- Job: a pretend camera that fills the notch in a toy drone's nose. Purely for looks, but it must not come off.
- The notch is shared by an upper and a lower shell, screwed together after this part is in place. It's 17.5 mm wide at the joint line and 12.5 high, with the joint 8.05 above its lowest point.
- It narrows to 17.3 at the top and 16.3 at the bottom. The top edge is crowned by 1.7, the bottom by 0.3; corner radii are 1.35 above and 3.55 below.
- Nose wall: 1.0 thick above the joint, 1.2 below. Behind it, 2.65 from the nose's outer face, stand ribs on both sides, from 8.9 off centre outward.
- Fingers poke it with up to 20 N.
- No glue or screws to spare on the line for it.
- Indoor use, 100,000 a year.

The shells close round this piece, so they can also hold it. I give it two ears, 1.0 mm thick and 4 mm high, that reach 9.8 mm from the centre, behind the nose wall and in front of the ribs. A 20 N poke puts 20 / (2 × 4 × 1) = 2.5 MPa of shear in them. The ears straddle the joint line, so both shells trap them.

The outline follows the notch with 0.15 mm of gap at the back and 0.2 toward the face. The body is 2.85 mm deep and hollow behind, with a 1.2 mm face and 1.0 mm rim, so it cools evenly and shows no sinks. On the face, a ring stands 0.5 mm proud round a groove and a small domed pupil, which reads as a lens. A brow is sunk by 0.2 mm.

Everything faces forward or back, so a plain two-plate mould makes it in ABS. Straight sides would drag in it, over 2.85 mm on the body and 1.65 mm in the hollow. So the sides of body, ears and hollow have 1° of draft, the outside narrowing toward the face and the hollow widening toward the back; that takes at most 0.05 mm off a side. The gate sits on an ear, out of sight.

The part in CadQuery (millimetres):

```python
"""Nose bezel. The dummy camera, face up. Its ears sit in slots of both shells.
The origin is the lens centre on the face, and +Y is up in the drone: the shells' joint is at y = 2.6, the notch's lowest point at y = -5.45."""

import cadquery as cq

SPLIT = 16.5  # where the two shells meet, as a height in the drone; BEZEL_Z is the lens centre's
WALL = 1.0
BEZEL_Z, BEZEL_HALF, BEZEL_TOP, BEZEL_CHIN = 13.9, 8.6, 6.9, 5.3
BEZEL_DEEP = 2.85
EAR_HALF, EAR_SPAN = 9.8, (0.2, 4.2)
DRAFT = 1  # degrees, on all sides that slide in the mould


def turned(profile):
    """A body of revolution about Z, from (radius, z) points."""
    return cq.Workplane("XZ").polyline(profile).close().revolve(360, (0, 0, 0), (0, 1, 0))


def bezel_outline(grow=0.0):
    half, waist = BEZEL_HALF + grow, SPLIT - BEZEL_Z
    brow, chin = (half - 0.1, BEZEL_TOP - 1.7 + grow), (half - 0.6, -BEZEL_CHIN + 0.3 - grow)
    return (
        cq.Sketch()
        .segment(chin, (half, waist))
        .segment(brow)
        .arc(brow, (0, BEZEL_TOP + grow), (-brow[0], brow[1]))
        .segment((-brow[0], brow[1]), (-half, waist))
        .segment((-chin[0], chin[1]))
        .arc((-chin[0], chin[1]), (0, -BEZEL_CHIN - grow), chin)
        .assemble()
        .vertices("<Y")
        .fillet(3.4 + grow)
        .reset()
        .vertices(">Y")
        .fillet(1.2 + grow)
        .reset()
    )


def drafted(z, grow=0.0):
    """The outline at height z. It has its full size at the back and narrows toward the face."""
    outline = bezel_outline(grow - DRAFT / 57.3 * (z + BEZEL_DEEP))  # 57.3 turns degrees into a slope
    return outline.moved(cq.Location(cq.Vector(0, 0, z)))


# body, with a 0.3 chamfer round the face
body = (
    cq.Workplane()
    .placeSketch(drafted(-BEZEL_DEEP), drafted(-0.3), drafted(0, -0.3))
    .loft(ruled=True)
)
ears = (
    cq.Workplane("XY", origin=(0, 0, -BEZEL_DEEP))
    .center(0, sum(EAR_SPAN) / 2)
    .rect(2 * EAR_HALF, EAR_SPAN[1] - EAR_SPAN[0])
    .extrude(WALL, taper=DRAFT)
)
hollow = (
    cq.Workplane()
    .placeSketch(drafted(-1.2, -WALL), drafted(-1.2 - BEZEL_DEEP, -WALL))
    .loft(ruled=True)
)
brow = (
    cq.Workplane()
    .placeSketch(bezel_outline(0.2))
    .extrude(-0.2)
    .cut(
        cq.Workplane()
        .placeSketch(bezel_outline(0.7).moved(cq.Location(cq.Vector(0, -1.8, 0))))
        .extrude(-0.2)
    )
)

result = (
    body.union(ears)
    .cut(hollow)
    .cut(brow)
    .union(turned([(4.0, -0.1), (5.1, -0.1), (4.8, 0.5), (4.2, 0.5)]))  # lens ring
    .cut(turned([(3.3, 0.1), (3.5, -0.3), (3.9, -0.3), (4.1, 0.6), (3.3, 0.6)]))
    .cut(turned([(0, -0.3), (1.0, -0.3), (1.3, 0.1), (0, 0.1)]))
    .union(cq.Workplane("XY", origin=(0, 0, -0.45)).sphere(0.7))  # pupil
)
```
